A wheelchair's folding footplate needs a hinge bracket on the inner side of the caster housing. Measure inboard from the housing's face and up from its underside.

- The housing's face is flat, 56 mm high, with M6 threads at heights 26 and 44 mm, one above the other.
- Hinge pin: an 8 mm dowel, 100 mm long, 26 mm inboard and 6 mm up, running fore and aft and fixed in this part.
- The footplate straddles this part in a notch 31.4 mm wide, which ends 14 mm inboard of the pin, with a thin wave washer on each side. Its underside is 10 mm below the pin and its top 12 mm above.
- It must stop the plate level, and again folded 5 to 10 degrees past upright so that it stays up.
- Load: 490 N on the plate, 105 mm inboard of the pin.
- It also offers a hook point for tying down the empty chair.
- 600 a year, used outdoors.

The plate needs two stops, and one milled 6061 block can give both. A ledge 4 mm below the housing's underside carries the level plate out to 34 mm from the pin. There the load becomes 490 x 105 / 34 = 1.5 kN. The weakest place is the 8 mm back plate: its screws bend it with 40 N m, about 125 MPa over 30 mm of width.

The 8 mm back plate reaches up to 54 mm. The folded plate leans on its top edge at 97 degrees, past upright. On the way it passes little more than 1 mm in front of the upper screw, so both M6 screws are countersunk.

The width of 30 mm leaves room in the notch for the washers. The pin hole is reamed 0.03 mm under size to grip the dowel. A rounded lug below the back plate has an 8 mm eye for the tie-down hook.

The model, in OpenSCAD:

```openscad
// Footrest knuckle. x runs inboard from the caster housing, z up from its underside. The footplate lies on the ledge.

$fn = 96;
eps = 0.01;

CLEAR_M6 = 6.6;
SUNK_HEAD = 2.24;  // ISO 10642, in thread diameters
DOWEL_GRIP = 0.03;  // a hole that holds an m6 dowel is cut by an undersize reamer
LEAD_IN = 0.5;
HOUSING_H = 56;
KNUCKLE_W = 30;
KNUCKLE_SCREW_ZS = [26, 44];
KNUCKLE_BACK = 8;
FOOT_PIN = [26, 6];  // inboard of the housing, and above its underside
FOOT_BOTTOM = -10;

x = FOOT_PIN[0];
z = FOOT_PIN[1];
back = KNUCKLE_BACK;
ledge = z + FOOT_BOTTOM;
lug = -17;
lug_r = 9;
lug_top = -7;
lug_fillet = 4.5;

function unit(v) = v / norm(v);

// The points of a polygon with corners [x, y, radius].
function outline(corners) = [
    for (k = [0 : len(corners) - 1])
        let (
            n = len(corners),
            p = [corners[k][0], corners[k][1]],
            r = corners[k][2],
            q = corners[(k + n - 1) % n],
            s = corners[(k + 1) % n],
            a = unit([q[0], q[1]] - p),
            b = unit([s[0], s[1]] - p),
            half = acos(a * b) / 2,
            centre = p + unit(a + b) * r / sin(half),
            from = p + a * r / tan(half) - centre,
            to = p + b * r / tan(half) - centre,
            first = atan2(from[1], from[0]),
            sweep = (atan2(to[1], to[0]) - first + 540) % 360 - 180,
            steps = max(1, ceil($fn * abs(sweep) / 360))
        )
        each r == 0 ? [p] : [
            for (i = [0 : steps])
                let (angle = first + sweep * i / steps)
                centre + r * [cos(angle), sin(angle)]
        ]
];

// A reamed hole right through, with a lead-in at each end.
module seat(d, depth) {
    r = d / 2;
    rotate_extrude()
        polygon([
            [0, eps], [r + LEAD_IN + eps, eps], [r, -LEAD_IN],
            [r, LEAD_IN - depth], [r + LEAD_IN + eps, -depth - eps], [0, -depth - eps]
        ]);
}

module sunk(d, clear, depth) {
    head = SUNK_HEAD * d / 2 + 0.1;
    r = clear / 2;
    rotate_extrude()
        polygon([
            [0, eps], [head + eps, eps], [r, r - head],
            [r, -depth - eps], [0, -depth - eps]
        ]);
}

// What is cut away around the lug, up to a given height.
module lug_surround(top) {
    bottom = lug - lug_r - 1;
    difference() {
        translate([-KNUCKLE_W / 2 - 1, bottom])
            square([KNUCKLE_W + 2, top - bottom]);
        hull() {
            translate([0, lug]) circle(lug_r);
            translate([-KNUCKLE_W / 2, lug_top]) square([KNUCKLE_W, eps]);
        }
    }
}

module body() {
    rotate([90, 0, 0])
        linear_extrude(KNUCKLE_W, center = true)
            polygon(outline([
                [0, lug - lug_r - eps, 0],
                [back, lug - lug_r - eps, 0],
                [back, lug_top, lug_fillet],
                [18, -7, 6],
                [32, -16, 8],
                [60, -10, 2],
                [60, ledge, 0],
                [x + 8, ledge, 4.5],
                [x + 8, z + 8, 7.9],
                [back, z + 8, 4.5],
                [back, HOUSING_H - 2, 0],
                [0, HOUSING_H - 2, 0]
            ]));
}

difference() {
    body();

    // the lug tapers to a round end; the fillet in front of it keeps its full width
    translate([-eps, 0, 0]) rotate([90, 0, 90]) {
        linear_extrude(back + eps) lug_surround(lug_top);
        linear_extrude(back + 2 * eps) lug_surround(lug_top - lug_fillet);
    }

    translate([x, KNUCKLE_W / 2, z])
        rotate([-90, 0, 0])
            seat(8 - DOWEL_GRIP, KNUCKLE_W);

    // tie-down eye
    translate([-eps, 0, lug])
        rotate([0, 90, 0])
            cylinder(d = 8, h = back + 2 * eps);

    for (screw_z = KNUCKLE_SCREW_ZS)
        translate([back, 0, screw_z])
            rotate([0, 90, 0])
                sunk(6, CLEAR_M6, back);
}
```
